Children build a model car from holed bars and plates, and take it apart again. This piece joins two of them face to face.

- Both holes are 7.6 mm at the face and narrow by 1° a side, with mouths 8.2 mm wide and 0.9 mm deep.
- The bars are 10 mm thick, some plates only 5 mm.
- In places two of these pieces enter one 10 mm hole from opposite faces.
- The joined faces must touch.
- Side load up to 40 N at the joint, where a stay steadies the mast that carries the brake.
- Pressed in and pulled out by hand, many times; either end may go in first.
- 270,000 a year.

Two of them must share a 10 mm hole, so each end can be 5 mm long and the whole peg 10. There is no collar, so the joined faces meet.

The grip comes from the fit alone. The peg is 7.67 mm at its middle and tapers by 1° like the holes, which gives the same 0.07 mm of interference along a full-depth hole. Acetal slides in without scoring and springs back after many uses. At this interference the tool has to be tuned to about 0.02 mm, because normal scatter would make some pegs loose.

A 4.4 mm bore from each end leaves walls of about 1.6 mm and a 1.6 mm web in the middle. The walls cool evenly and can give a little. The web makes the peg solid where the two faces meet, so 40 N across it is under 1 MPa. Both ends are alike, each with a 0.4 mm lead-in, and the mould parts at the middle, where the peg is widest.

The part in CadQuery (millimetres):

```python
"""Short peg."""

from math import radians, tan
import cadquery as cq

FIT_DRAFT = 1  # of holes and pegs
HOLE = 7.6  # at the face; it narrows inward with the draft
PEG_GRIP = 0.07
PEG = HOLE + PEG_GRIP
PEG_LENGTH = 5
LEAD_IN = 0.4
SHORT_PEG_BORE = 4.4
WALL = 1.6


def lean(depth, angle):
    return depth * tan(radians(angle))


def section(*points):
    """Half a section through a round piece, as (radius, z)."""
    return cq.Workplane("XZ").polyline(points).close()


def mirrored(*points):
    """The same for a piece that is alike above and below z = 0."""
    return section(*[(r, -z) for r, z in reversed(points) if z], *points)


def peg_wall(length):
    """The outside of a peg from its root to its chamfered tip, as (radius, height)."""
    tip = PEG / 2 - lean(length - LEAD_IN, FIT_DRAFT)
    return [(PEG / 2, 0), (tip, length - LEAD_IN), (tip - LEAD_IN, length)]


result = mirrored(
    *peg_wall(PEG_LENGTH),
    (SHORT_PEG_BORE / 2, PEG_LENGTH),
    (SHORT_PEG_BORE / 2 - 0.1, WALL / 2),
    (0, WALL / 2),
).revolve(360, (0, 0, 0), (0, 1, 0))
```
